- Closes the foot of a phone holder and presses the phone's lower end down on foam. It is taken off whenever the phone is removed.
- Datum: the phone's middle, seen from its screen; heights from the holder's mounting face.
- Phone: 60 x 125 mm, corner radius 9.5; its front face must be held at 12.5 mm.
- The holder's floor is 2 mm high. Its side walls, 65 mm apart outside, end at y -53.
- Two M3 x 8 screws at x ±11, y -69 enter 4 mm threaded inserts, flush with that floor.
- A micro-USB plug enters the phone's foot on the centreline. Its grip is 10.6 mm wide and spans heights 3.5 to 12 mm.
- Foam force: about 20 N upward, an estimate.
- Make one a year.

The clamp has to wrap the phone's rounded foot, reach over its face and let a plug through. Sintered PA12 gives that shape in one piece without a tool.

It stands on the holder's floor, so the screws tighten against a solid stop and the lip always ends at 12.5 mm, whatever the torque. The lip is 2.5 mm thick and covers 5.5 mm of the phone. The side walls stop 0.3 mm short of the holder's, so they can't hold the clamp off its seat.

A 12 mm wide opening runs under the lip from 2 to 12.5 mm high and clears the USB grip by 0.5 mm at the top. It divides the screw flange into two ears, 4 mm thick. With M3 x 8 screws that leaves 4 mm of thread, the full length of the inserts.

The model, in FreeCAD:

```python
"""Phone clamp. Closes the cradle's foot; two screws draw its lip down on the phone. The USB plug passes under the lip"""

import FreeCAD as App
import Part
from FreeCAD import Vector

M3_HOLE = 3.4
CRADLE_W = 65
CRADLE_L = 130
CRADLE_R = 12
CRADLE_EDGE = 2
CRADLE_FLOOR = 2
PHONE_W, PHONE_L, PHONE_T, PHONE_R, PHONE_PLAY = 60, 125, 9.5, 9.5, 0.3
USB_NOTCH = 12
LIP = 5.5
LIP_T = 2.5
PHONE_PAD_T = 1.5
PHONE_PAD_SQUEEZE = 0.5
LUG = (32, 10)
LUG_R = 3
LUG_OVER = 4
CLAMP_GAP = 0.3
LUG_AT = -CRADLE_L / 2 - 4
CLAMP_SCREWS = [(x, LUG_AT) for x in (-11, 11)]
PHONE_BACK = CRADLE_FLOOR + PHONE_PAD_T - PHONE_PAD_SQUEEZE
CRADLE_DEPTH = PHONE_BACK + PHONE_T + LIP_T
CRADLE_SPLIT = CRADLE_R - CRADLE_L / 2  # below this the walls belong to the clamp


def box(width, length, height, y=0, z=0):
    """Box centred on (0, y), standing on z."""
    return Part.makeBox(width, length, height, Vector(-width / 2, y - length / 2, z))


def rounded_box(width, length, radius, height, y=0, z=0):
    """Box with its upright edges rounded, centred on (0, y), standing on z."""
    block = box(width, length, height, y, z)
    return block.makeFillet(radius, [e for e in block.Edges if e.BoundBox.ZLength > height / 2])


def phone_shell():
    """Floor, walls and a square lip over each end of the phone: what cradle and clamp make together."""
    pocket = (PHONE_W + 2 * PHONE_PLAY, PHONE_L + 2 * PHONE_PLAY, PHONE_R + PHONE_PLAY)
    shell = rounded_box(CRADLE_W, CRADLE_L, CRADLE_R, CRADLE_DEPTH)
    shell = shell.makeFillet(CRADLE_EDGE, [e for e in shell.Edges if e.CenterOfMass.z < 0.01])
    shell = shell.makeFillet(CRADLE_EDGE / 2, [e for e in shell.Edges if e.CenterOfMass.z > CRADLE_DEPTH - 0.01])
    shell = shell.cut(rounded_box(*pocket, CRADLE_DEPTH - CRADLE_FLOOR - LIP_T, z=CRADLE_FLOOR))
    opening = rounded_box(*pocket, LIP_T, z=CRADLE_DEPTH - LIP_T)
    opening = opening.common(box(CRADLE_W, PHONE_L - 2 * LIP, CRADLE_DEPTH))
    return shell.cut(opening).removeSplitter()


clamp = phone_shell().common(
    box(2 * CRADLE_W, 2 * CRADLE_R, CRADLE_DEPTH, CRADLE_SPLIT - CLAMP_GAP - CRADLE_R, CRADLE_FLOOR)
)

lug = rounded_box(LUG[0], LUG[1] + LUG_R, LUG_R, LUG_OVER, LUG_AT + LUG_R / 2, CRADLE_FLOOR)
lug = lug.cut(box(CRADLE_W, PHONE_L + 2 * PHONE_PLAY, CRADLE_DEPTH))
clamp = clamp.fuse(lug).removeSplitter()

clamp = clamp.cut(box(USB_NOTCH, 2 * LUG[1], CRADLE_DEPTH - CRADLE_FLOOR - LIP_T, LUG_AT, CRADLE_FLOOR))
for x, y in CLAMP_SCREWS:
    clamp = clamp.cut(Part.makeCylinder(M3_HOLE / 2, CRADLE_DEPTH, Vector(x, y, 0)))

result = clamp.removeSplitter()
Part.show(result)
```
